This pulley tilts a camera, driven 3:1 from a 20-tooth pinion by an MXL belt (2.032 mm pitch, 4.8 wide) with up to 0.4 N m. Heights are from the camera cradle's face, on which it lies. A shaft with a 7.95 mm pilot and a flange, 27.5 mm across, clamps it there with three M3 studs at 10.5 mm radius. The belt's middle runs at 4 mm.

It turns inside an arm whose rim leaves 29.9 mm of radius. Two stops in the arm reach in to 23.5 mm radius, from 2.2 mm height up, with faces 144° apart; the pulley must meet them after 104° of travel. It also carries a magnet, 3 x 1.5 mm, at 24.5 mm radius, 135° clockwise from the middle of whatever meets the stops and 30° clockwise from one of the studs, which are evenly spaced, all seen from the arm. We build 4,000 a year for indoor use up to 50 °C.

Twenty teeth and 3:1 give 60 teeth, 38.3 mm over the tips. The belt pulls with 0.4 / 0.0194 = 21 N. Stop, magnet seat and teeth all fit in one moulding of glass-filled nylon, parted at its flat face.

The base is a disc, 54 mm across and 1.5 thick, which clears the arm's rim by 2.9 mm. It is clamped by the shaft's flange, limits the belt on one side and holds the magnet, which is as thick as the disc. The teeth rise from it to 7.5 mm, and a lead-in at their free end lets the belt slide on. A 33 mm opening inside them leaves room for the flange and its nuts.

The stop is a curved dog between 23.8 and 26.8 mm radius, outside the belt. It spans 40°, since 144 less 104 is 40. It is 6 mm high and meets the stops over 3.8 mm. At peak torque it takes 0.4 / 0.0253 = 16 N.

CAD program (FreeCAD, mm):

```python
"""Tilt pulley."""

import math
import FreeCAD as App
import Part
from FreeCAD import Vector

DRAFT = 0.6  # on all mouldings
SLOPE = math.tan(math.radians(DRAFT))
M3_CLEAR = 3.4
BELT_PITCH = 2.032
BELT_LAND = 0.254
GROOVE_DEPTH, GROOVE_FLOOR, GROOVE_FLANK = 0.7, 0.9, 20
TOOTH_LEAD_IN = 0.9  # at the free end of the teeth
TILT_TEETH = 60
BELT_LINE = 15  # from a motor's face to the middle of its belt


def pitch_radius(teeth):
    return teeth * BELT_PITCH / math.tau


ARM_BACK = 40  # from the pan axis
MOTOR_FACE = 23
TILT_LOW = -5
TILT_HIGH = 95
TILT_MIDDLE = (TILT_LOW + TILT_HIGH) / 2
CRADLE_Y = 28
WHEEL_DISC, WHEEL_DISC_T, WHEEL_H, WHEEL_INSIDE = 54, 1.5, 7.5, 33
DOG_FROM, DOG_TO, DOG_ARC, DOG_TOP = 23.8, 26.8, 40, 6  # the stop dog on the tilt pulley
HUB_STUD_R, HUB_STUD_ANGLES = 10.5, (0, 120, 240)
MAGNET_D, MAGNET_R = 3, 24.5
SHAFT_PILOT = 7.95


def polar(radius, angle):
    return radius * math.cos(math.radians(angle)), radius * math.sin(math.radians(angle))


HUB_SPOTS = [polar(HUB_STUD_R, a) for a in HUB_STUD_ANGLES]


def toothed_drum(teeth, low, high, true_at, lead_in=0):
    """Drafted MXL teeth from low to high, true to size at the belt's middle. A groove lies on +x."""
    tips, flank = pitch_radius(teeth) - BELT_LAND, math.tan(math.radians(GROOVE_FLANK))
    pitch = 360 / teeth
    sections = []
    for z in (low, high):
        grown = (true_at - z) * SLOPE
        root, floor = tips - GROOVE_DEPTH + grown, GROOVE_FLOOR / 2 - 0.7 * grown
        outer = tips + grown
        # where the groove's flank, y = b + flank * x, meets the tip circle
        b = floor - flank * root
        a = 1 + flank**2
        x = (-b * flank + math.sqrt(a * outer**2 - b**2)) / a
        mouth = math.degrees(math.atan2(b + flank * x, x))
        bottom_r, bottom = math.hypot(root, floor), math.degrees(math.atan2(floor, root))
        edges = []
        for i in range(teeth):
            p = [
                Vector(*polar(r, i * pitch + angle), z)
                for r, angle in (
                    (outer, -mouth),
                    (bottom_r, -bottom),
                    (bottom_r, bottom),
                    (outer, mouth),
                    (outer, pitch / 2),
                    (outer, pitch - mouth),
                )
            ]
            edges += [Part.LineSegment(p[k], p[k + 1]).toShape() for k in range(3)]
            edges.append(Part.Arc(p[3], p[4], p[5]).toShape())
        sections.append(Part.Wire(edges))
    drum = Part.makeLoft(sections, True, True)
    if lead_in:
        top = tips - lead_in
        drum = drum.common(Part.makeCone(top + high - low, top, high - low, Vector(0, 0, low)))
    return drum


def post(d, low, high):
    """A drafted round post that is d across at high, or, if high is the smaller, hangs down to there."""
    root, tip = d / 2 + abs(high - low) * SLOPE, d / 2
    r1, r2 = (root, tip) if high > low else (tip, root)
    return Part.makeCone(r1, r2, abs(high - low), Vector(0, 0, min(low, high)))


pulley = Part.makeCylinder(WHEEL_DISC / 2, WHEEL_DISC_T)
pulley = pulley.fuse(toothed_drum(TILT_TEETH, WHEEL_DISC_T, WHEEL_H, ARM_BACK - MOTOR_FACE + BELT_LINE - CRADLE_Y, TOOTH_LEAD_IN))
pulley = pulley.cut(post(WHEEL_INSIDE, WHEEL_H, WHEEL_DISC_T))

# the dog runs between the arm's two stops
dog_h = DOG_TOP - WHEEL_DISC_T
inset = dog_h * SLOPE
base = Vector(0, 0, WHEEL_DISC_T)
ring = Part.makeCone(DOG_TO, DOG_TO - inset, dog_h, base).cut(Part.makeCone(DOG_FROM, DOG_FROM + inset, dog_h, base))
corners = [Vector(*polar(2 * DOG_TO, -90 - TILT_MIDDLE + way * DOG_ARC / 2), WHEEL_DISC_T) for way in (-1, 1)]
sector = Part.Face(Part.makePolygon([base, *corners, base]))
# leaning the sector outwards drafts both of its sides
lean = polar(inset / math.sin(math.radians(DOG_ARC / 2)), -90 - TILT_MIDDLE)
pulley = pulley.fuse(ring.common(sector.extrude(Vector(*lean, dog_h))))

holes = [Part.makeCylinder(SHAFT_PILOT / 2 + 0.1, WHEEL_DISC_T)]
holes += [Part.makeCylinder(M3_CLEAR / 2, WHEEL_DISC_T, Vector(x, y, 0)) for x, y in HUB_SPOTS]
# over the sensor when the lens is level
holes.append(Part.makeCylinder(MAGNET_D / 2 + 0.1, WHEEL_DISC_T, Vector(0, MAGNET_R, 0)))
for hole in holes:
    pulley = pulley.cut(hole)

result = pulley
Part.show(result)
```
